- See-through guard between a standing driver and the moving mast of a reach truck. It must stop a hand or a falling body, and not splinter.
- Positions are (y right of the centre line, z above the floor), in mm.
- It lies against a steel bar above and a steel arm below, with M8 threads at (-390, -20 and 390, 2,350) and (-20 and 390, 1,115). Washers are 24 across.
- A mirror's M10 screw passes through at (150, 2,300), and a terminal's M6 screws at (190, 1,811) and (190, 1,919).
- The area to cover runs from y -420 to 420 and from z 1,100 to 2,360.
- Warehouse air, up to 30 K warmer than at fitting.
- 300 a year.

Glass breaks and acrylic splinters, so the pane is polycarbonate, 8 mm thick. It is a flat sheet, 860 x 1,285 mm with 20 mm corners, and a router cuts outline and holes in one setting with no tool to pay for.

Heat decides the holes. Between the two rows of screws, 1,235 mm apart, polycarbonate grows about 2 mm more than the steel over 30 K. Tight holes would make the pane bow or crack at a screw. The M8 screws therefore stand in 11 mm holes, which allow 1.5 mm each way at either row, 3 mm in all. The 24 mm washers still cover them.

The mirror's hole is 13.5 mm and the terminal's are 9 mm, for the same reason. Every fixing hole's centre keeps 25 mm or more from the edge.

CAD program (CadQuery, mm):

```python
"""Mast screen."""

import cadquery as cq

SIDES = (-1, 1)
CLEAR = {4: 4.5, 5: 5.5, 6: 6.6, 8: 9, 10: 11, 12: 13.5, 16: 17.5}  # clearance holes for screws
SCREEN_HALF, SCREEN_Z, SCREEN_T, SCREEN_ARM_Z = 430, (1090, 2375), 8, 1115  # the clear screen between the driver and the mast
SCREEN_SCREWS = ([(y, 2350) for y in (-390, -20, 390)], [(y, SCREEN_ARM_Z) for y in (-20, 390)])
MIRROR_AT, TERMINAL_AT = (150, 2300), (190, 1865)
UNIT_SIZES = {"steering": (120, 110, 50), "contactor": (90, 110, 70), "fuse": (44, 110, 70), "drive fuse": (36, 110, 44), "horn": (60, 60, 45), "vehicle": (150, 180, 45), "converter": (110, 160, 55), "socket": (76, 80, 48),
              "computer": (170, 240, 90), "safety": (110, 120, 55), "radio": (110, 90, 45), "module": (100, 130, 26), "camera": (70, 50, 30), "terminal": (100, 90, 30), "encoder": (60, 80, 60), "pedal": (110, 124, 22), "load": (100, 96, 52),
              "gate switch": (36, 60, 22), "reach switch": (40, 40, 48)}


def around(centre, offsets):
    return [(centre[0] + du, centre[1] + dv) for du, dv in offsets]


def ears_of(unit):
    """The two fixing holes of a boxed unit."""
    return [(0, s * (UNIT_SIZES[unit][1] / 2 + 9)) for s in SIDES]


pane = (
    cq.Workplane("XY", origin=(0, SCREEN_Z[0], 0))
    .box(2 * SCREEN_HALF, SCREEN_Z[1] - SCREEN_Z[0], SCREEN_T, centered=(True, False, False))
    .edges("|Z").fillet(20)
    .faces(">Z").workplane(origin=(0, 0, 0))
    .pushPoints(SCREEN_SCREWS[0] + SCREEN_SCREWS[1]).hole(CLEAR[10])
    .pushPoints([MIRROR_AT]).hole(CLEAR[12])
    .pushPoints(around(TERMINAL_AT, ears_of("terminal"))).hole(CLEAR[8])
)

result = pane
```
